A small roller holds up the top run of a rubber track. Its axle rests on a support at each end, and this is the inboard one.

Datum is the axle's centre, 50 mm above the flat steel beam that the support stands on. The axle is 20 in diameter. Its hexagon head, 24 across flats, bears on this support's inboard face when the nut outboard is tightened. The head's outer end is 35 from the hull, so the axle can't be drawn out. It can only be pushed back by 33, until its other end is free. The roller and axle must then lift out upward, with the track slack.

The load is light: the track's top run weighs about 8 kg, and bumps may multiply that by five. Mud and washing. There are two on each machine, so 600 a year.

Since the axle can only go back 33 mm, a closed hole would trap it. I open the hole to the top instead: a slot 20.5 wide runs from the axle's centre up through the edge. The track's weight presses the axle into the round bottom, so the open side carries nothing in use, and the nut's clamp holds it there.

The plate is 6 mm S235, 50 wide and 75 high, which leaves about 15 either side of the slot. Even with bumps, the whole top run is only 400 N; on 20 x 6 mm of seat that is about 3 MPa. The width is there for the axle's head to bear on and for a long weld at the foot.

The top corners are rounded 12. The laser cuts outline and slot in one pass, and nothing is machined.

The model, in CadQuery:

```python
"""Slotted lug. The inboard one: the roller lifts out with its axle pushed back"""

import cadquery as cq

ROLLER_Z = 272
AXLE_HOLE = 20.5
BEAM_TOP = 222
LUG_T = 6
LUG_W = 50


def make_carrier_lug():
    drop = BEAM_TOP - ROLLER_Z
    hole = cq.Workplane("XY").circle(AXLE_HOLE / 2).extrude(LUG_T)
    return (
        cq.Workplane("XY", origin=(0, drop, 0))
        .box(LUG_W, LUG_W / 2 - drop, LUG_T, centered=(True, False, False))
        .edges("|Z and >Y")
        .fillet(12)
        .cut(hole)
    )


slot = cq.Workplane("XY").box(AXLE_HOLE, LUG_W, LUG_T, centered=(True, False, False))
lug = make_carrier_lug().cut(slot)

result = lug
```
